- Holds the bearings of a small gear shaft in a robot's wrist, and lets a fitter set the play of its pinion against a large gear.
- Datum: axis of the housing's bore; z from the wrist's centre, negative toward the pinion.
- Housing: aluminium, bore 28 H7, free from z = -52 to -24.
- Shaft: runs 0.5 mm to the -y side of the bore's axis, in two bearings 12 x 24 x 6, one at each end. Their inner rings are 15.8 across.
- The large gear lies along x. The shaft must move at least 0.1 mm toward or away from it.
- Two M4 set screws come from +y at x = ±7.5, z = -38. They must be able to turn the sleeve and lock it.
- Load: 510 N peak on the pinion at z = -65, so about 880 N on the front bearing.
- 400 a year.

The shaft's offset of 0.5 mm is all that is needed. It lies square to the line between the gears, so turning the sleeve by 15° moves the pinion 0.5 x sin 15° = 0.13 mm in or out of mesh, and hardly at all sideways.

The outside is 27.98 mm, which turns by hand in the bore. With 24 mm bearing seats off centre, the wall is 1.5 mm at its thinnest. That, and two screws that press on it, call for steel; C45 is enough without hardening. The sleeve is turned from bar, and its seats are bored off centre on the mill.

Between the bearings the bore is 17 mm. This leaves a 3.5 mm shoulder for each outer ring and clears the inner rings. A flat, 8 mm long and 10 mm from the axis, lies between the two seats, where the wall is thicker. The screws bear on it on both sides of the middle: slackening one and tightening the other turns the sleeve, and tightening both locks it.

The model, in FreeCAD:

```python
"""Eccentric sleeve."""

import FreeCAD as App
import Part
from FreeCAD import Vector

LEAD_IN = 0.5  # chamfer at the mouth of a fitted seat
PAPER = 0.5
SHIM = 0.5
HEAD_X = (-94, -53)
ECCENTRICITY = 0.5
BEARING_OUTSIDE, BEARING_WIDTH = 24, 6  # 6901

SLEEVE_D = 28
SLEEVE_FLAT = 10
BODY_FACE_X = HEAD_X[1] + PAPER
SLEEVE_X = (BODY_FACE_X + SHIM, -24)
SIDE_BEARINGS_X = (SLEEVE_X[0], SLEEVE_X[1] - BEARING_WIDTH)
SLEEVE_R, SLEEVE_BORE = SLEEVE_D / 2 - 0.01, 17
SLEEVE_LENGTH = SLEEVE_X[1] - SLEEVE_X[0]

blank = Part.makeCylinder(SLEEVE_R, SLEEVE_LENGTH, Vector(0, 0, SLEEVE_X[0]))
blank = blank.makeChamfer(0.3, [e for e in blank.Edges if isinstance(e.Curve, Part.Circle)])

# front bearing seat
front_seat = Part.makeCylinder(BEARING_OUTSIDE / 2, BEARING_WIDTH, Vector(0, -ECCENTRICITY, SIDE_BEARINGS_X[0]))
# bore
bore = Part.makeCylinder(SLEEVE_BORE / 2, SLEEVE_LENGTH, Vector(0, -ECCENTRICITY, SLEEVE_X[0]))
# rear bearing seat
rear_seat = Part.makeCylinder(BEARING_OUTSIDE / 2, BEARING_WIDTH, Vector(0, -ECCENTRICITY, SIDE_BEARINGS_X[1]))
piece = blank.cut(bore).cut(front_seat).cut(rear_seat)

mouths = [e for e in piece.Edges
          if isinstance(e.Curve, Part.Circle)
          and abs(e.Curve.Radius - BEARING_OUTSIDE / 2) < 1e-4
          and min(abs(e.Curve.Center.z - z) for z in SLEEVE_X) < 1e-4]
piece = piece.makeChamfer(LEAD_IN, mouths)

# flat for the set screws
flat = Part.makeBox(SLEEVE_D + 12, SLEEVE_D / 2 - SLEEVE_FLAT, 8,
                    Vector(-(SLEEVE_D + 12) / 2, SLEEVE_FLAT, sum(SLEEVE_X) / 2 - 4))

result = piece.cut(flat)
Part.show(result)
```
